The wire from a car's ignition key is screwed to this terminal on the plastic cap of a starter solenoid. It feeds both windings.
- Origin: the M4 screw's axis, on the ledge of the cap.
- The wire's eye is 8 mm across.
- A square nut, 7 mm wide and 3.2 mm thick, sits in a pocket 0.9 mm deep in the ledge. The pocket stops it turning; the terminal must keep it from falling out and take the screw's clamping force.
- Two 2.5 mm rivets at x = ±9.4 hold the terminal down. One is hollow and brings up the leads, soldered on top.
- A rib of the cap stands at y = 4.3. The cap's edge is a 48.7 mm circle centred at y = 17.
- Current: 47 A for an instant, 11 A for up to 30 s.
- Yearly number: 200,000, in splash and salt.

The nut stands 3.2 − 0.9 = 2.3 mm above the ledge and needs a roof, so the terminal is a saddle that bridges it, with a riveted foot on each side.

The saddle rises 2.4 mm inside. That leaves the nut 0.1 mm of play: tightening draws it up against the strip while it stays engaged in its pocket.

It is pressed from 0.8 mm brass C260 in a progressive die and tinned for soldering and against corrosion. The flanks lean at 75°, and a 6.2 mm flat remains between the bends for the eye. The screw hole is 4.3 mm.

A width of 7.4 mm leaves 0.6 mm to the rib and gives 5.9 mm² of section: 8 A/mm² for the instant of 47 A, under 2 A/mm² after that. The feet make it 25.6 mm long; their corners, rounded by 0.8 mm, lie inside the cap's edge. Both rivet holes lie well clear of the bends.

The part in CadQuery (millimetres):

```python
"""Control terminal."""

from math import cos, radians, tan
import cadquery as cq

LEAD_R = 19.4
START_ANGLE = -61
STRIP_T, BEND_R = 0.8, 0.65
SADDLE_L, SADDLE_W, SADDLE_TOP, SADDLE_RISE, SADDLE_ANGLE = 25.6, 7.4, 6.2, 2.4, 75  # the flanks lean, to leave a flat between the bends
SCREW_HOLE = 4.3
RIVET_HOLE = 2.7
SADDLE_X = LEAD_R * cos(radians(START_ANGLE))

mitre, outer = tan(radians(SADDLE_ANGLE / 2)), BEND_R + STRIP_T
top = SADDLE_TOP / 2 + BEND_R * mitre
foot, skin = top + SADDLE_RISE / tan(radians(SADDLE_ANGLE)), STRIP_T * mitre

terminal = (
    cq.Workplane("XZ")
    .polyline([
        (0, SADDLE_RISE), (top, SADDLE_RISE), (foot, 0), (SADDLE_L / 2, 0), (SADDLE_L / 2, STRIP_T),
        (foot + skin, STRIP_T), (top + skin, SADDLE_RISE + STRIP_T), (0, SADDLE_RISE + STRIP_T)])
    .close()
    .extrude(SADDLE_W / 2, both=True)
)
for x, z, radius in (
    (top, SADDLE_RISE, BEND_R),
    (foot, 0, outer),
    (foot + skin, STRIP_T, BEND_R),
    (top + skin, SADDLE_RISE + STRIP_T, outer),
):
    terminal = terminal.edges(cq.selectors.NearestToPointSelector((x, 0, z))).fillet(radius)

terminal = (
    terminal.edges("|Z and >X").fillet(STRIP_T)
    .mirror("YZ", union=True)
    .faces(">Z").workplane(origin=(0, 0, 0))
    .hole(SCREW_HOLE)
    .rarray(2 * SADDLE_X, 1, 2, 1)
    .hole(RIVET_HOLE)
)

result = terminal
```
